Design the pole iron of a four-pole alternator rotor that turns at 1500 rpm.

Datum: the shaft's axis.
- Stator: bore 270, core 200 long; 1.5 of air gap at the poles' middles, wider toward their edges. Stamping it leaves round scrap of nearly 270.
- Shaft: 75.04, with a key 20 wide and 180 long that stands 4.5 out. Peak torque 350 N m.
- Flux: 0.0195 Wb a pole.
- Field coils: section 24 wide, from radius 72 to 104, with 1 mm of insulation against the pole and on top. The poles must hold them in against spin.
- Two 10 mm pins through each pole hold down the coil's end turns, so their undersides lie at 105 from the axis.
- Four 8 mm copper damper bars lie near each pole's face.
- 300 a year.

All four poles are one cross-shaped lamination, so no pole has to be bolted on against spin. The laminations are stamped from the stator's round scrap, M400-50A. They are stacked 200 long and welded, and the bore is honed to 75 for a light press on the shaft.

Each pole is 90 wide: 0.0195 / (0.09 × 0.2) = 1.1 T. Insulation and coil bring its side out to 45 + 1 + 24 = 70, just short of the next coil, which starts at 72.

The shoe is 150 wide. It overhangs the pole by 30 at each side and so covers the coil's full width. Its face has a radius of 128, smaller than the rotor's own, which opens the gap from 1.5 to 2.5 at the tips.

The damper holes are 8.2 and the pin holes 10.2. The keyway points into the middle of a pole, where the iron is deepest. The key's side bears 350 / 0.0375 / (4.5 × 160) = 13 MPa.

CAD program (CadQuery, mm):

```python
"""Rotor core."""

import math

import cadquery as cq

CORE_L = 200
STATOR_BORE = 270
AIR_GAP = 1.5
POLES, POLE_W, SHOE_W, SHOE_FROM, SHOE_R = 4, 90, 150, 105, 128
DAMPER_D = 8
DAMPER_R = 121
DAMPER_ANGLES = (-24, -8, 8, 24)
PUNCH_PLAY = 0.2
COIL_PIN_D = 10
COIL_PINS = 56
CORE_SEAT = 75
CORE_KEY = (20, 12, 180, 7.5)


def astride(spacing):
    return -spacing / 2, spacing / 2


def keyway_top(d, key):
    _, high, _, sunk = key
    return d / 2 + high - sunk + 0.4


def keyed_bore(d, key, start, end):
    """A bore along z with its keyway toward +y, DIN 6885."""
    length = end - start
    keyway = cq.Workplane("XY", origin=(0, 0, start)).box(
        key[0], keyway_top(d, key), length, centered=(True, False, False)
    )
    return cq.Workplane("XY", origin=(0, 0, start)).circle(d / 2).extrude(length).union(keyway)


def pole_cross(length):
    """Four salient poles in one outline, pierced for damper bars and coil pins; the air gap widens toward the shoes' tips."""
    crown = STATOR_BORE / 2 - AIR_GAP
    middle = crown - SHOE_R
    tip = middle + math.sqrt(SHOE_R**2 - (SHOE_W / 2) ** 2)
    dampers = [
        (middle + DAMPER_R * math.cos(math.radians(angle)), DAMPER_R * math.sin(math.radians(angle)))
        for angle in DAMPER_ANGLES
    ]
    pole = (
        cq.Workplane("XY")
        .moveTo(0, -POLE_W / 2)
        .lineTo(SHOE_FROM, -POLE_W / 2)
        .lineTo(SHOE_FROM, -SHOE_W / 2)
        .lineTo(tip, -SHOE_W / 2)
        .threePointArc((crown, 0), (tip, SHOE_W / 2))
        .lineTo(SHOE_FROM, SHOE_W / 2)
        .lineTo(SHOE_FROM, POLE_W / 2)
        .lineTo(0, POLE_W / 2)
        .close()
        .pushPoints(dampers)
        .circle((DAMPER_D + PUNCH_PLAY) / 2)
        .pushPoints([(SHOE_FROM + COIL_PIN_D / 2, y) for y in astride(COIL_PINS)])
        .circle((COIL_PIN_D + PUNCH_PLAY) / 2)
        .extrude(length)
    )
    cross = pole
    for i in range(1, POLES):
        cross = cross.union(pole.rotate((0, 0, 0), (0, 0, 1), i * 360 / POLES))
    reach = POLE_W / 2 + 1
    return (
        cross.edges("|Z")
        .edges(cq.selectors.BoxSelector((-reach, -reach, 0), (reach, reach, length)))
        .fillet(8)
    )


stock = 0

core = pole_cross(CORE_L).cut(keyed_bore(CORE_SEAT - 2 * stock, CORE_KEY, 0, CORE_L))

result = core
```
